- Rotating shell of a drone motor, joining magnets, shaft and propeller. Depths are in mm below its top face.
- Shaft: a 15.04 seat down to 7, with a head 18 across lying on the top face.
- Propeller hub: four M3 screws from above at (±11.5, ±13.2).
- Magnet ring, with its own iron: 80.9 across, from 14 to 36 deep, bonded in.
- Fixed parts inside: a bearing tube, 30 across, begins at 8; windings, 68 across, at 12; their iron core, 72 across, at 15. The motor's base plate lies at 40.5.
- Carries 130 N of thrust and up to 6.2 N m, at up to 4,500 rpm.
- The windings heat up and rely on this part to move air. Mist and dust come with it.
- Yearly need: 4,000.

The magnet ring brings its own iron, so the bell need not be magnetic. Aluminium 6061-T6 keeps the spinning mass low. Shaft seat and magnet seat are bored in one chucking, because any offset between them would shake the rotor.

The outside is 84 mm. Round the magnets the bore is 81 mm, leaving a 1.5 mm wall that the bonded ring stiffens. Above them the bore steps in to 74 mm, which gives the ring a shoulder to stop against. The top is 4.5 mm thick: enough thread for the M3 screws, and still 3.5 mm above the bearing tube. At 17.5 mm radius, 6.2 N m puts 89 N on each screw.

Fourteen 7 mm ports through the 5 mm wall, 9 mm below the top, throw air outward. Fresh air is drawn in under the rim, which stops 3 mm above the base plate, and rises between the coils. Anodising protects the surface.

The part in FreeCAD (millimetres):

```python
"""Rotor bell. Heights count upward, with the top face at z = 44; a depth in the brief is 44 less the height."""

import math

import FreeCAD as App
import Part
from FreeCAD import Vector

BELL_D, BELL_BORE, BELL_BOTTOM, BELL_TOP, BELL_T = 84, 81, 6.5, 44, 4.5
FAN_BORE, FAN_PORTS, FAN_PORT_D, FAN_Z = 74, 14, 7, 35  # the ports pump air in under the bell's rim and up between the coils
STATOR_Z = 9
STATOR_H = 20
SHAFT_SEAT_D = 15
HUB_SCREW = (11.5, 13.2)


def turned(points):
    """A solid of revolution from (radius, place along the axis)."""
    laid = [Vector(r, 0, z) for r, z in points]
    profile = Part.Face(Part.makePolygon(laid + laid[:1]))
    return profile.revolve(Vector(0, 0, 0), Vector(0, 0, 1), 360)


def fan_hole(k):
    angle = 2 * math.pi * k / FAN_PORTS
    out = Vector(math.cos(angle), math.sin(angle), 0)
    length = 2 * (BELL_D - FAN_BORE)
    start = out * (BELL_D / 2 - length / 2) + Vector(0, 0, FAN_Z)
    return Part.makeCylinder(FAN_PORT_D / 2, length, start, out)


MAGNET_Z, MAGNET_H = STATOR_Z - 1, STATOR_H + 2
BELL_OUTSIDE = [(BELL_D / 2 - 0.3, BELL_BOTTOM), (BELL_D / 2, BELL_BOTTOM + 0.3), (BELL_D / 2, BELL_TOP - 3), (BELL_D / 2 - 3, BELL_TOP)]
BELL_INSIDE = [(SHAFT_SEAT_D / 2, BELL_TOP), (SHAFT_SEAT_D / 2, BELL_TOP - BELL_T + 0.3), (SHAFT_SEAT_D / 2 + 0.3, BELL_TOP - BELL_T), (FAN_BORE / 2, BELL_TOP - BELL_T), (FAN_BORE / 2, MAGNET_Z + MAGNET_H),
               (BELL_BORE / 2, MAGNET_Z + MAGNET_H), (BELL_BORE / 2, BELL_BOTTOM + 0.4), (BELL_BORE / 2 + 0.4, BELL_BOTTOM)]
HUB_SCREWS = [(sx * HUB_SCREW[0], sy * HUB_SCREW[1]) for sx in (1, -1) for sy in (1, -1)]
FAN_HOLES = [fan_hole(k) for k in range(FAN_PORTS)]

bell = turned(BELL_OUTSIDE + BELL_INSIDE)
bell = bell.cut([Part.makeCylinder(1.5, BELL_T + 2, Vector(x, y, BELL_TOP - BELL_T - 1)) for x, y in HUB_SCREWS])  # M3
bell = bell.cut(FAN_HOLES)

result = bell
Part.show(result)
```
